This wall closes the front of a field cart's battery bay, just behind the driver. 60 a year; mud and rain.

X is from the centre line, plus to the driver's left; heights are from the ground. It hangs on the front of a beam, on M6 screws at x ±130, ±300, ±460, height 942. The bay's own front wall, 328 wide, stands 30 behind and ends at 663. The seat mast is bolted through the wall by four M10 at x ±58, heights 730 and 898.

It carries:
- a 4 kg charger: four M5 at x −433 and −103, heights 743 and 901; cable outlet 50 x 24 at −140, 782
- a splash guard, on the plus side only: M8 at x 305, height 695, and x 545, height 790
- a steering sensor: two M6 at x 425 and 465, height 734
- a lamp cable at −105, 700, in a grommet for a 20 hole.

An 18 thick steering link passes each side, its middle at x ±510 to ±527 and height 850 to 858. Cables run sideways along the foot.

The wall carries light things and keeps mud out, so it is 2 mm galvanised sheet, laser-cut, folded once and powder-coated. It is 1,124 wide and 290 high, from 665 to 955, which laps the beam far enough for its screws.

The bottom edge is folded back by 52. This flange stiffens the long free edge and reaches over the bay's front wall, with 2 between them. It also carries the cables: six pairs of slots leave narrow bridges for cable ties.

The mast's bolts pass through holes of 12 diameter, so the sheet is clamped between mast and frame and does not have to locate them. The charger's holes are 6.4 for press-in M5 nuts, and the sensor's are 6 for press-in studs. Both can then be fitted from one side.

The steering links need room to swing. An open notch in each side edge, 75 deep and 72 high, leaves about 14 beside the link and 9 below it.

The model, in build123d:

```python
"""Bulkhead. z = 0 is its foot, 665 above the ground; y = 0 is its rear face, which lies on the beam, and +Y points to the cart's rear."""

from build123d import *

RIGHT, LEFT = SIDES = (-1, 1)
CLEAR = {3: 3.4, 4: 4.5, 5: 5.5, 6: 6.6, 8: 9, 10: 11, 12: 13.5}
BULKHEAD_HALF, BULKHEAD_FOOT, BULKHEAD_HIGH, BULKHEAD_T = 562, 665, 290, 2
BULKHEAD_SCREWS = [(s * x, 942) for s in SIDES for x in (130, 300, 460)]
LAMP_OUTLET = (-105, 700)
GUARD_BOLTS = [(305, 695), (545, 790)]
CABLE_HOLE = 20
BALL_RISE = 24
CRANK_X = 445
CRANK_Z = 828
SENSOR_Z = 760
SENSOR_STUDS = [(s * 20, -26) for s in SIDES]
CLAMP_BOLTS = [(s * 58, z) for s in SIDES for z in (730, 898)]
CHARGER_AT = (-268, 822)
CHARGER_SCREWS, CHARGER_OUTLET = [(x, z) for x in (-165, 165) for z in (-79, 79)], (128, -40)


def outline(corners, plane=Plane.XY):
    """A closed outline; a corner's third number is its radius."""
    points = [c[:2] for c in corners]
    clockwise = sum((b[0] - a[0]) * (b[1] + a[1]) for a, b in zip(points, points[1:] + points[:1])) > 0
    with BuildSketch(plane) as sketch:
        Polygon(*(points[::-1] if clockwise else points), align=None)
        for corner in corners:
            if len(corner) > 2:
                fillet(sketch.vertices().sort_by_distance((*corner[:2], 0))[0], corner[2])
    return sketch.sketch


def folded(skin, t, r, plane):
    """The section of a folded sheet, t thick to the left of the line skin, with inside radius r."""
    points = [Vector(*p) for p in skin]
    ways = [(b - a).normalized() for a, b in zip(points, points[1:])]
    near, far = [], []
    for point, before, after in zip(points, ways[:1] + ways, ways + ways[-1:]):
        shift = Vector(-before.Y - after.Y, before.X + after.X) * (t / (1 + before.dot(after)))
        turn = before.cross(after).Z
        radii = ((), ()) if abs(turn) < 1e-9 else ((r + t,), (r,)) if turn > 0 else ((r,), (r + t,))
        near.append((point.X, point.Y, *radii[0]))
        far.append((point.X + shift.X, point.Y + shift.Y, *radii[1]))
    return outline(near + far[::-1], plane)


def circles(centres, d, plane=Plane.XY):
    with BuildSketch(plane) as sketch:
        with Locations(*centres):
            Circle(d / 2)
    return sketch.sketch


def slots(centres, long, wide, plane=Plane.XY, turn=0):
    with BuildSketch(plane) as sketch:
        with Locations(*centres):
            SlotOverall(long, wide, rotation=turn)
    return sketch.sketch


def pads(centres, w, h, r, plane=Plane.XY):
    with BuildSketch(plane) as sketch:
        with Locations(*centres):
            RectangleRounded(w, h, r)
    return sketch.sketch


def pierce(sketch, depth=2500):
    extrude(sketch, amount=depth, both=True, mode=Mode.SUBTRACT)


BULKHEAD_TIE_X, BULKHEAD_TIE_Y = (260, 380, 500), 29

def raised(points):
    return [(x, z - BULKHEAD_FOOT) for x, z in points]
with BuildPart() as sheet:
    extrude(folded([(-BULKHEAD_T, BULKHEAD_HIGH), (-BULKHEAD_T, 0), (50, 0)], BULKHEAD_T, 2, Plane.YZ), amount=BULKHEAD_HALF, both=True)
    pierce(circles(raised(BULKHEAD_SCREWS), 7, Plane.XZ))
    pierce(circles(raised(CLAMP_BOLTS), 12, Plane.XZ))
    pierce(circles(raised(GUARD_BOLTS), CLEAR[8], Plane.XZ))
    pierce(circles(raised([(CHARGER_AT[0] + x, CHARGER_AT[1] + z) for x, z in CHARGER_SCREWS]), 6.4, Plane.XZ))
    pierce(slots(raised([(CHARGER_AT[0] + CHARGER_OUTLET[0], CHARGER_AT[1] + CHARGER_OUTLET[1])]), 54, 28, Plane.XZ))
    pierce(circles(raised([LAMP_OUTLET]), CABLE_HOLE, Plane.XZ))
    pierce(circles(raised([(CRANK_X + x, SENSOR_Z + z) for x, z in SENSOR_STUDS]), 6, Plane.XZ))
    # Windows for the drag links
    pierce(pads(raised([(s * BULKHEAD_HALF, CRANK_Z + BALL_RISE + 16) for s in SIDES]), 150, 72, 12, Plane.XZ))
    # Bridges for cable ties
    pierce(slots([(s * x, BULKHEAD_TIE_Y + 7 * k) for x in BULKHEAD_TIE_X for s in SIDES for k in SIDES], 10, 4), 5)

result = sheet.part
```
